- First compound gear of a micro servo: driven by the motor pinion, it drives the second gear.
- Turns on a fixed 1.2 mm steel pin. Datum: the boss it rests on, z = 0.
- Motor pinion: 9 teeth, module 0.2, shift +0.45, tip radius 1.18 mm, 5.6 mm away, z = −0.1 to 1.9. Reduction here 47:9.
- Second gear's wheel: 31 teeth, module 0.3, shift −0.6, tip radius 4.79 mm, 6.0 mm away, z = 1.15 to 2.25.
- A 2 mm collar stands on that same axis, up to z = 1.15.
- The third gear turns on the same pin and rests on this one at z = 2.5.
- 20° pressure angle, 0.03 mm backlash.
- 4.3 N·mm at stall, 3,450 rpm unloaded; greased, in damp air.
- 200,000 a year.

This gear turns fast and carries little: 4.3 N·mm at 4.7 mm radius is 0.9 N on the wheel, and at 1.35 mm radius 3.2 N on the pinion, which decides. With all of it at the tip of one pinion tooth, 0.6 mm above a root 0.58 mm thick, over the mating 1.1 mm face, the bending stress is 6 × 3.2 × 0.6 / (1.1 × 0.58²) = 31 MPa, about half of acetal's yield of 60 MPa or more. Acetal is strong enough, runs well on steel and hardly swells in damp, which matters with 0.03 mm of play in the bore.

The wheel has 47 teeth and a 0.9 mm face. Its 4.82 mm tip radius passes the neighbouring collar with 0.18 mm to spare. The pinion above has 9 teeth, as the 6.0 mm centres require, and runs up to z = 2.35, past the mating wheel's full face.

A land 1.9 mm across and 0.15 mm high tops the pinion. The third gear then rubs at under 1 mm radius instead of on the tooth tips at 1.8 mm.

Three gates round the axis fill the mould evenly. They sit in wells 0.25 mm deep, so their scars cannot scrape on the deck.

CAD program (FreeCAD, mm):

```python
"""First gear."""

import math
import FreeCAD as App
import Part
from FreeCAD import Vector

UPPER_SEAM = 15.4
LEAD_IN = 0.15
PLAY = 0.03  # on the diameter of a bearing on a steel shaft
STAGES = ((0.2, 9, 47, 0.9), (0.3, 9, 31, 1.1), (0.4, 7, 23, 1.8), (0.4, 7, 23, 4))
TIP_RADII = ((1.18, 4.82), (1.8, 4.79), (1.95, 4.83), (1.95, 4.83))  # pinion, wheel
PRESSURE_ANGLE = 20
SHIFTS = (0.45, 0.6, 0.45, 0.45)  # modules, plus on pinions and minus on wheels
TIP_CLEARANCE = 0.25  # modules
BACKLASH = 0.03  # in each mesh
WHEEL_GAP = 0.25
GATE_WELL = (1.3, 0.25)  # across, deep: it sinks a gate's scar under the running face
GATE_R = 2.6  # from the axis
GATES = 3
THRUST_LAND = (1.9, 0.15)  # on the first gear, under the third: across, high
THRUST_BOSS = (2.6, 0.2)  # across, high
CENTRES = [module * (pinion + wheel) / 2 for module, pinion, wheel, _ in STAGES]
WHEEL_Z = [UPPER_SEAM + THRUST_BOSS[1] + sum(stage[3] + WHEEL_GAP for stage in STAGES[:k]) for k in range(4)]
PIN_D = 1.2


def polar(radius, degrees):
    return Vector(radius * math.cos(math.radians(degrees)), radius * math.sin(math.radians(degrees)), 0)


def gear_outline(z, stage, is_pinion):
    """Shifted involute teeth, the first of them on +X. Below the working flank, one full curve runs into the root."""
    module, pinion, wheel, _ = STAGES[stage]
    pinion_tip, wheel_tip = TIP_RADII[stage]
    teeth, shift, tip, mate_tip = (pinion, SHIFTS[stage], pinion_tip, wheel_tip) if is_pinion else (wheel, -SHIFTS[stage], wheel_tip, pinion_tip)
    root = CENTRES[stage] - mate_tip - TIP_CLEARANCE * module
    alpha = math.radians(PRESSURE_ANGLE)
    base = module * teeth / 2 * math.cos(alpha)
    mate_base = CENTRES[stage] * math.cos(alpha) - base
    at_base = (math.pi / 2 + 2 * shift * math.tan(alpha) - BACKLASH / module / 2) / teeth + math.tan(alpha) - alpha

    def roll(radius):
        return math.acos(min(base / radius, 1))

    def half_tooth(radius):
        return math.degrees(at_base - math.tan(roll(radius)) + roll(radius))

    foot = math.hypot(base, max(CENTRES[stage] * math.sin(alpha) - math.sqrt(mate_tip**2 - mate_base**2), 0))
    flank = [foot + (tip - foot) * part for part in (0, 0.05, 0.15, 0.4, 0.7, 1)]
    half_pitch, heading = 180 / teeth, half_tooth(foot) - math.degrees(roll(foot))
    run = (polar(foot, half_tooth(foot) - half_pitch).x - root) / polar(1, heading - half_pitch).x
    edges = []
    for k in range(teeth):
        middle = 2 * half_pitch * k
        following = middle + 2 * half_pitch
        rising = [polar(r, middle - half_tooth(r)) for r in flank]
        falling = [polar(r, middle + half_tooth(r)) for r in reversed(flank)]
        start = falling[-1]
        end = polar(foot, following - half_tooth(foot))

        rising_flank = Part.BSplineCurve()
        rising_flank.interpolate(rising)
        falling_flank = Part.BSplineCurve()
        falling_flank.interpolate(falling)
        # two parabolas that meet smoothly at the root radius, midway between the teeth
        root_curve = Part.BSplineCurve()
        root_curve.buildFromPolesMultsKnots(
            [start, start - polar(run, middle + heading), end - polar(run, following - heading), end],
            [3, 1, 3], [0, 1, 2], False, 2)
        tip_arc = Part.Arc(rising[-1], polar(tip, middle), falling[0])
        edges += [curve.toShape() for curve in (rising_flank, tip_arc, falling_flank, root_curve)]
    outline = Part.Face(Part.Wire(edges))
    outline.translate(Vector(0, 0, z))
    return outline


def rims(part, z, diameter):
    """The round edges of one diameter at one height."""
    return [e for e in part.Edges if isinstance(e.Curve, Part.Circle) and abs(e.Curve.Center.z - z) < 1e-4 and abs(2 * e.Curve.Radius - diameter) < 1e-4]


stage = 0
shaft = PIN_D
land = THRUST_LAND

face = STAGES[stage][3]
top = WHEEL_Z[2] - THRUST_LAND[1] - WHEEL_Z[stage]
gear = gear_outline(0, stage, False).extrude(Vector(0, 0, face))
gear = gear.fuse(gear_outline(face, stage + 1, True).extrude(Vector(0, 0, top - face)))
gear = gear.fuse(Part.makeCylinder(land[0] / 2, land[1], Vector(0, 0, top)))

across, deep = GATE_WELL
for k in range(GATES):
    gear = gear.cut(Part.makeCone(across / 2, across / 2 - deep / 2, deep, polar(GATE_R, 360 / GATES * k)))

gear = gear.cut(Part.makeCylinder((shaft + PLAY) / 2, top + land[1] + 2, Vector(0, 0, -1)))
gear = gear.makeChamfer(LEAD_IN, rims(gear, 0, shaft + PLAY))

result = gear
Part.show(result)
```
